Please design the pin on which a clamp's forked lever turns. It joins a fixed lug, 9.5 mm thick, to the fork's two cheeks, each 6 mm thick and 22 mm over their outsides. All three bores are 12 H7 and in line.

The lever swings 153.5° by hand, many times a shift, and must stay free. When the clamp is shut, the lever pushes on the pin with 33.3 kN, square to its axis, and the lug holds it back.

Threaded legs run past on both sides. While they are being adjusted, the corners of their nuts can come within 15 mm of the lug's middle plane, so the pin must stay inside that. It is never taken out in service. The air is damp and oily, and greasing is occasional. Quantity: 20,000 a year.

The pin works in double shear, so I keep one plain shank through all three bores, with no step at a shear plane. At 11.88 mm it has 0.12 mm of play before plating. Shear is 33,300 / (2 × 110.8) = 150 MPa. Bending governs: 16,650 N × 5.6 mm / 165 mm³ = about 570 MPa.

That calls for 42CrMo4 at about 30 HRC, which yields near 800 MPa and can still be riveted. The blank is sized and pointed on a header, then zinc plated.

Since it never comes out, both ends are spun over at assembly, which saves clips and grooves. The heads are 14 mm across and 2.5 mm high, so they end 13.5 mm from the middle, 1.5 mm inside the nuts. Such a small upset suits this hard steel. The riveting works to a stop, so that the cheeks aren't squeezed onto the lug.

The model, in CadQuery:

```python
"""Pivot pin. As riveted, both ends alike; the axis is z."""

import cadquery as cq

FORK_W = 22
PIVOT_D, PIN_PLAY = 12, 0.12  # 0.09 once plated; one plain shank through the lug and both cheeks
HEAD_D, HEAD_H, HEAD_EDGE, DIMPLE_D, DIMPLE_DEPTH = 14, 2.5, 0.8, 7, 0.3

head = (
    cq.Workplane("XY", origin=(0, 0, FORK_W / 2))
    .circle(HEAD_D / 2)
    .extrude(HEAD_H)
    .faces(">Z")
    .edges()
    .chamfer(HEAD_EDGE)
)
dimple = cq.Solid.makeCone(  # left by the riveting peen
    0, DIMPLE_D / 2, DIMPLE_DEPTH, pnt=cq.Vector(0, 0, FORK_W / 2 + HEAD_H - DIMPLE_DEPTH)
)
head = head.cut(cq.Workplane(obj=dimple))

pin = (
    cq.Workplane("XY")
    .circle((PIVOT_D - PIN_PLAY) / 2)
    .extrude(FORK_W / 2, both=True)
    .union(head)
    .union(head.mirror("XY"))
)

result = pin
```
